- Rotating cylinder body that closes a manipulator's tongs through a 90 mm drawbar.
- Datum: its front face, which clamps a gear wheel.
- Front: screws on to a shaft thread M120 x 2, which runs from 5 to 47 behind the datum. A fixed shaft seal of 160 runs on its outside, up to 35 behind the datum.
- Drawbar: U-cup 90 x 105 x 10, wiper 90 x 98 x 6, bush 100 outside and 29 long.
- Piston: for a 250 bore, 138 long, stroke 70. Its front 76 is only 140 in diameter, and meets the bottom of the bore at the end of the stroke.
- Rear cap: spigot 249.92 diameter, 20 long, with an O-ring; 24 M10 screws on a 270 circle.
- One G1/2 port on the drawbar side.
- Oil up to 220 bar; drawbar pull up to 940 kN.
- Fixed parts pass 180 from the axis.
- It must be tightened and locked by hand tools.
- 6 a year.

One body has to be nut, seal carrier and pressure vessel. Casting it round a core saves most of the chips: the finished piece weighs about 61 kg, a solid round of its size 178. Tempered 42CrMo4 suits the loads.

The wall of 20 sees 22 x 146,600 / 21,600 = 149 MPa at 220 bar. The hub, 160 over a 120 thread, carries 940 kN at about 110 MPa. The bottom is 60 thick and holds wiper, seal and bush in a row.

The corner between wall and bottom has a radius of 8. The stiff bottom holds the wall in and bends it there at up to 1.82 x 22 x 135 / 20 = 270 MPa at every grip. A sharp corner would at least double that, to 540 MPa, and a fatigue crack could start. The radius, 0.4 of the wall's thickness, adds only about a quarter: 1.25 x 270 = 338 MPa. That swings 169 to each side of its mean, where a casting tempered to 800 MPa bears about 200; the sharp corner would swing 270. The port's centre lies 30 behind the bottom, so its hole of 21 begins 11.5 beyond the radius; with the centre at 11 it would cut through it. The piston's narrow front leaves room for both.

The length is 115 to the bottom of the bore, plus 70 of stroke, 138 of piston and 20 of cap: 343. An 18° taper at the mouth leads the seals in.

Four holes of 20 in the rim take a hook wrench, and an M8 set screw in the hub locks the thread. The casting is turned all over, and the bore honed. Pores may hide where the thin wall joins the thick bottom, and could leak or start a crack: each casting is tested by ultrasound after rough turning, and scrapped if it has any there.

The part in build123d (millimetres):

```python
"""Grip cylinder barrel. Its hub is the nut that clamps gear wheel, spacer and bearing cones: a hook wrench draws it up, and a brass-tipped set screw locks it."""

from math import cos, radians, sin, tan
from build123d import *

LEAD_IN, LEAD_ANGLE = 4, 18  # the taper over which a seal is pushed
LEAD_DROP = 2 * LEAD_IN * tan(radians(LEAD_ANGLE))
PITCH = {3: 0.5, 5: 0.8, 6: 1, 8: 1.25, 10: 1.5, 12: 1.75, 16: 2, 20: 2.5, 24: 3, 30: 3.5}
PORT_D = 21
BARREL_D = 220
BORE_D = 180
TAIL_THREAD = 120
HUB_OD = 160
HUB_THREAD_L = 48
GRIP_HUB = 55
GRIP_WALL = 115
CAP_SPIGOT = 20
GRIP_D = 290
GRIP_BORE = 250
BOTTOM_R = 8  # between wall and bottom, where the wall bends at every grip
GRIP_PCD = 270
GRIP_SCREWS = 24
GRIP_PISTON_L = 138
WRENCH_D = 20
WRENCH_DEEP = 24
GRIP_STROKE = 70  # opens the jaws from 90 to 530
GRIP_L = GRIP_WALL + GRIP_STROKE + GRIP_PISTON_L + CAP_SPIGOT
DRAWBAR_D = 90
LOW, HIGH = (Align.CENTER, Align.CENTER, Align.MIN), (Align.CENTER, Align.CENTER, Align.MAX)


def turn(x, y, angle):
    """The point (x, y) turned about the origin."""
    return x * cos(radians(angle)) - y * sin(radians(angle)), x * sin(radians(angle)) + y * cos(radians(angle))


def circle(pcd, count, start=0):
    return [turn(pcd / 2, 0, start + 360 * k / count) for k in range(count)]


def half_section(*corners):
    """A sketch to revolve about z, from corners (diameter, z) or (diameter, z, chamfer)."""
    points, flat = [], [Vector(c[0] / 2, c[1]) for c in corners]
    for k, corner in enumerate(corners):
        beside = (flat[k - 1], flat[(k + 1) % len(flat)])
        points += [flat[k] + (b - flat[k]).normalized() * corner[2] for b in beside] if len(corner) > 2 else [flat[k]]
    if sum(a.cross(b).Z for a, b in zip(points, points[1:] + points[:1])) < 0:
        points.reverse()
    with BuildSketch(Plane.XZ) as sketch:
        Polygon(*points, align=None)
    return sketch.sketch


def bores(d, depth, *places):
    """Flat-ended holes that go down z from each place."""
    with Locations(*places):
        Cylinder(d / 2, depth, align=HIGH, mode=Mode.SUBTRACT)


def drilled(d, depth, *places):
    """Blind holes that go down z from each place, and end in the drill's point."""
    with BuildPart(mode=Mode.PRIVATE) as cutter:
        revolve(half_section((0, 0), (d, 0), (d, -depth), (0, -depth - d / 2 / tan(radians(59)))), Axis.Z)
    with Locations(*places):
        add(cutter.part, mode=Mode.SUBTRACT)


def blind_threads(d, depth, *places, pitch=None):
    """Tapped holes that go down z from each place, with the tap drill's run-out and point."""
    pitch = pitch or PITCH[d]
    core, floor = d - pitch, -depth - 3 * pitch
    with BuildPart(mode=Mode.PRIVATE) as cutter:
        revolve(half_section((0, 0), (d, 0), (d, -depth), (core, -depth), (core, floor), (0, floor - core / 2 / tan(radians(59)))), Axis.Z)
    with Locations(*places):
        add(cutter.part, mode=Mode.SUBTRACT)


def facing(origin, way, x=None):
    """A place whose z points along way."""
    return Location(Plane(origin, x_dir=x, z_dir=way))


def port_place(angle, z, d=BARREL_D):
    return facing((*turn(0, d / 2 - 1.5, -angle), z), (*turn(0, 1, -angle), 0))


def port(angle, z, d=BARREL_D):
    """A G1/2 port with its spot face, through a barrel's wall."""
    with Locations(port_place(angle, z, d)):
        Cylinder(17, 3, align=LOW, mode=Mode.SUBTRACT)
        Cylinder(PORT_D / 2, (BARREL_D - BORE_D) / 2 + 1, align=HIGH, mode=Mode.SUBTRACT)


BAR_SEAL, BAR_SEAL_Z, BAR_WIPER, BAR_WIPER_Z, BAR_BUSH = (DRAWBAR_D, 105, 10), 70, (DRAWBAR_D, 98, 6), 58, (100, 30)
GRIP_PORT, GRIP_HOLES = (0, GRIP_WALL + 30, GRIP_D), circle(GRIP_PCD, GRIP_SCREWS, 180 / GRIP_SCREWS)  # the port stays clear of the bottom's radius
HUB_LOCK = facing((0, -HUB_OD / 2, 41), (0, -1, 0))
HOOK_HOLES = [facing((x, y, (GRIP_HUB + GRIP_WALL) / 2), (x, y, 0)) for x, y in circle(GRIP_D, 4, 45)]

bore, (seat, depth) = DRAWBAR_D + 0.4, BAR_BUSH
grooves = [c for z, (_, d, w) in ((BAR_SEAL_Z, BAR_SEAL), (BAR_WIPER_Z, BAR_WIPER)) for c in ((bore, z + w + 1), (d, z + w + 1), (d, z), (bore, z))]
with BuildPart() as barrel:
    revolve(half_section((TAIL_THREAD, 0, 1), (HUB_OD, 0, 2), (HUB_OD, GRIP_HUB), (GRIP_D, GRIP_HUB, 4), (GRIP_D, GRIP_L, 1), (GRIP_BORE + LEAD_DROP, GRIP_L), (GRIP_BORE, GRIP_L - LEAD_IN),
                         (GRIP_BORE, GRIP_WALL), (seat, GRIP_WALL, 1), (seat, GRIP_WALL - depth), (bore, GRIP_WALL - depth), *grooves, (bore, 54, 1), (TAIL_THREAD + 1, 54), (TAIL_THREAD + 1, HUB_THREAD_L), (TAIL_THREAD, HUB_THREAD_L)), Axis.Z)
    fillet(barrel.edges().filter_by(GeomType.CIRCLE).filter_by_position(Axis.Z, GRIP_WALL - 0.1, GRIP_WALL + 0.1).sort_by(SortBy.RADIUS)[-1], BOTTOM_R)
    blind_threads(10, 22, *[(x, y, GRIP_L) for x, y in GRIP_HOLES])
    port(*GRIP_PORT)
    bores(8, 30, HUB_LOCK)
    drilled(WRENCH_D, WRENCH_DEEP, *HOOK_HOLES)

result = barrel.part
```
